Please design the sleeve that connects a gauge and an air bleed to the vacuum stem of a glass chamber. Distances run outward from the glass, along the stem.

- **Stem:** 14 mm diameter, with a gauge hole at 24.5 mm and a 4.5 mm bleed hole at 37.5 mm, both facing up. The sleeve must turn on it during assembly to line up.
- **Seals:** an O-ring 14 × 2.5 mm against the glass, and one 14 × 1.5 mm round the stem at the outer end.
- **Nut:** 25 mm across, its face at 42.8 mm, tightened to 1 N m. It clamps the sleeve to the glass.
- **Bleed ring:** PTFE, 21.0 mm bore, 10 mm long, centred on the bleed hole. It turns by hand, seals and stays where it is set.
- **Gauge:** R1/8 thread, upright. It sweeps a 23.5 mm radius while being screwed in, and its bezel ends 15 mm from the stem's axis.

It sees 66 kPa vacuum, water, alcohols and acetonitrile at 5 to 40 °C. Quantity: 500 a year.

Two seals, a gauge and a bleed sit along one round stem, so this is a turned part, cross-drilled afterwards. PP resists the solvents and, at 500 a year, bar needs no tooling.

The 14.1 mm bore slides on the stem, so the gauge port can be set upright before the nut is tightened. A recess 1.9 mm deep squeezes the glass O-ring by 24%. At the outer end, a 16.4 mm gland squeezes the other by 20% radially, whatever the nut's tightness.

The 26 mm body gives the gauge thread about 6 mm of wall and passes 2 mm under the bezel. With the port 24.5 mm out, the gauge swings past the glass with 1 mm to spare.

Beyond a shoulder at 32.5 mm, a 21.1 mm spigot holds the ring 0.1 mm tight, over a 4 mm vent. It is 10.3 mm long, so the nut bears on the spigot and leaves the ring free. The nut's force, about 1000 / (0.2 × 14) = 360 N, puts 3.5 MPa on the spigot's 103 mm² end.

The model, in CadQuery:

```python
"""Valve body. Sleeve that slides on the stem, with an O-ring at each end, the gauge port, and a vented spigot for the bleed ring. Z runs outward from the glass along the stem, and Y points up."""

import cadquery as cq

GLAND_DEPTH = 2
GLAND_LEAD = 0.3
STEM_D = 14
STEM_PLAY = 0.1
VALVE_D = 26
BODY_L = 32.5
RING_L = 10
NUT_GAP = 0.3
RECESS_D = 20.5
RECESS_DEPTH = 1.9
SEAL_RECESS = 16.4
SPIGOT_D = 21
RING_TIGHT = 0.1
VENT_D = 4
GAUGE_AT = 24.5
GAUGE_THREAD = 9.728
VENT_AT = BODY_L + RING_L / 2
NUT_AT = BODY_L + RING_L + NUT_GAP  # the nut bears on the spigot and clamps the body to the glass


def section(points, plane="XZ"):
    """Half section of a round piece from (diameter, height) pairs."""
    return cq.Workplane(plane).polyline([(d / 2, h) for d, h in points]).close()


spigot, bore, gland = SPIGOT_D + RING_TIGHT, STEM_D + STEM_PLAY, NUT_AT - GLAND_DEPTH
body = (
    section([(RECESS_D, 0), (VALVE_D, 0), (VALVE_D, BODY_L), (spigot, BODY_L), (spigot, NUT_AT), (SEAL_RECESS, NUT_AT),
             (SEAL_RECESS, gland), (bore, gland), (bore, RECESS_DEPTH), (RECESS_D, RECESS_DEPTH)])
    .revolve(360, (0, 0, 0), (0, 1, 0))
    .faces(">Z").edges().chamfer(GLAND_LEAD)
)
for d, along in (GAUGE_THREAD, GAUGE_AT), (VENT_D, VENT_AT):
    body = body.cut(cq.Workplane("XZ").center(0, along).circle(d / 2).extrude(-VALVE_D))

result = body
```
